A pipetting channel raises its probe by a rack, and this gear drives the rack from a turning shaft. The shaft is 4 mm square and the whole channel slides along it, so the gear must slide too while passing torque.

Datum: the shaft's axis and the rear face of the channel's block, which is 8.95 mm thick. The rack is stainless, module 0.8, 20 degrees, and 4.1 mm wide at its pitch line, which lies 8 mm from the axis. It is centred in the block's thickness, 4.48 mm from the datum face. The gear lies in a 19 mm pocket whose floor is 2.27 mm from the datum face. A 1.2 mm brass keeper closes the pocket flush with the front face. Floor and keeper each have an 8 mm bore on the axis. Neighbouring blocks close to 0.05 mm, so nothing may stand out.

Rack force is 25 N, 37 N at peak, at up to 300 mm/s. No grease above open samples. 1200 a year.

With the pitch line 8 mm from the axis, module 0.8 gives 20 teeth. The tip diameter of 17.6 mm clears the 19 mm pocket. I choose free-cutting brass because it runs dry against a stainless rack and shaft, and it turns, broaches and hobs easily.

The toothed part is 5.28 mm wide, with 0.1 mm at each side in the pocket. Counting only the 4.1 mm that meets the rack, 37 N gives the tooth root about 37 / (4.1 x 0.8 x 0.32) = 35 MPa, which is low for brass.

A 7.95 mm hub runs through both 8 mm bores, so the block carries the tooth load and the shaft only turns. The keeper takes nearly half of that load, and brass on brass without grease wears fast and can seize. I therefore ask the keeper's designer to change it to stainless steel before the gear is fitted, at the same size: 1.2 mm thick, with the 8 mm bore. The hub then runs on stainless there, as the teeth do on the rack. The hub is 8.55 mm long and lies 0.2 mm inside each face of the block when the gear is centred in its pocket. The gear can shift by 0.1 mm, which leaves 0.1 mm for tolerance. A hub of 8.75 mm would come level with the face and leave nothing. The square hole is 4.06 mm, enough to slide on the 4 mm shaft, and leaves 1.1 mm of hub at its corners. The teeth are thinned by 0.04 mm for backlash.

The model, in CadQuery:

```python
"""Probe pinion. z = 0 is the middle of the block's thickness, 4.475 mm in front of its rear face; +z points to the keeper."""

import math
import cadquery as cq

WELL = 9
SIDES = (-1, 1)
Z_MODULE = 0.8
Z_TEETH = 20
Z_BACKLASH = 0.04
SQUARE_HOLE = 4.06
BLOCK_T = WELL - 0.05
POCKET_FLOOR = -2.2
KEEPER_T = 1.2
HUB_D = 8
Z_FACE = (POCKET_FLOOR + 0.1, BLOCK_T / 2 - KEEPER_T - 0.1)


def involute(module, teeth, backlash, z=0):
    """The outline of a spur gear of 20 degrees, with a tooth on +x."""
    pitch, angle = module * teeth / 2, math.radians(20)
    base, root, tip = pitch * math.cos(angle), pitch - 1.25 * module, pitch + module

    def flank(r, middle, side):
        slope = math.acos(min(base / r, 1))
        half = (math.pi * module / 2 - backlash) / (2 * pitch) + math.tan(angle) - angle - math.tan(slope) + slope
        turn = middle + side * half
        return r * math.cos(turn), r * math.sin(turn)

    radii = (max(base, root + 0.2 * module), pitch, tip)
    outline = cq.Workplane("XY", origin=(0, 0, z)).moveTo(*flank(root, 0, -1))
    for k in range(teeth):
        middle = 2 * math.pi * k / teeth
        up, down = ([flank(r, middle, side) for r in radii] for side in SIDES)
        if k:
            outline = outline.lineTo(*flank(root, middle, -1))
        outline = (
            outline.lineTo(*up[0])
            .threePointArc(up[1], up[2])
            .lineTo(*down[2])
            .threePointArc(down[1], down[0])
            .lineTo(*flank(root, middle, 1))
        )
    return outline.close()


end = BLOCK_T / 2 - 0.2  # room for 0.1 of end play and 0.1 of tolerance
hub = cq.Workplane("XY").circle((HUB_D - 0.05) / 2).extrude(end, both=True)
pinion = (
    involute(Z_MODULE, Z_TEETH, Z_BACKLASH, Z_FACE[0])
    .extrude(Z_FACE[1] - Z_FACE[0])
    .union(hub)
    .cut(cq.Workplane("XY").box(SQUARE_HOLE, SQUARE_HOLE, 2 * end))
)

result = pinion
```
